- One link in the column of a sewing-themed ornament; it should read as a real reel of thread.
- Datum: centre of its lower face.
- It slides over a 6 mm upright rod and is glued there.
- It fills exactly 31.5 mm of the column's height, with flat neighbours above and below.
- Cotton is wound on it about 1 mm thick, and must not slip off the ends or stand proud of them.
- Load: the weight of the column above, under 1 N. The rod carries the rest and takes the bending.
- Indoors or on a covered porch.
- Four in each ornament, so 800 a year.

Strength hardly matters here; the look and the winding do. Maple turns crisply, and at 800 a year the lathe can turn and bore each spool from bar.

The flanges are 25 mm across and the barrel 21 mm, so a 1 mm layer of thread lies 1 mm below the flange edge. Each flange has a 2 mm rim, thick enough not to chip, then slopes at 45 degrees down to the barrel. That looks like a thread reel and holds the ends of the winding. It leaves 23.5 mm of straight barrel. Rim corners are rounded to 0.8 mm. A 6.1 mm bore slides over the rod with a little room for glue, and the flat end faces stack squarely.

The model, in FreeCAD:

```python
"""Small spool."""

import FreeCAD as App
import Part
from FreeCAD import Vector

SPIKE_BORE = 6.1
SPOOLS = {  # flange diameter, height, rim, barrel diameter, diameter over the thread
    "small": (25, 31.5, 2, 21, 23),
    "medium": (30, 36, 2.5, 25, 28),
    "large": (35, 44, 3, 28, 31.5),
}
SPOOL_EDGE = 0.8


def spool_outline(size):
    """Radius and height, from the lower face to the upper; the flanges slope at 45 degrees."""
    flange, height, rim, barrel, _ = SPOOLS[size]
    half = [(flange / 2, 0), (flange / 2, rim), (barrel / 2, rim + (flange - barrel) / 2)]
    return half + [(r, height - z) for r, z in reversed(half)]


size = "small"
flange, height = SPOOLS[size][:2]

points = [Vector(r, 0, z) for r, z in [(0, 0), *spool_outline(size), (0, height)]]
profile = Part.Face(Part.makePolygon(points + points[:1]))
spool = profile.revolve(Vector(0, 0, 0), Vector(0, 0, 1), 360)

rim_edges = [
    e
    for e in spool.Edges
    if isinstance(e.Curve, Part.Circle) and abs(e.Curve.Radius - flange / 2) < 1e-6
]
spool = spool.makeFillet(SPOOL_EDGE, rim_edges)
spool = spool.cut(Part.makeCylinder(SPIKE_BORE / 2, height))

result = spool
Part.show(result)
```
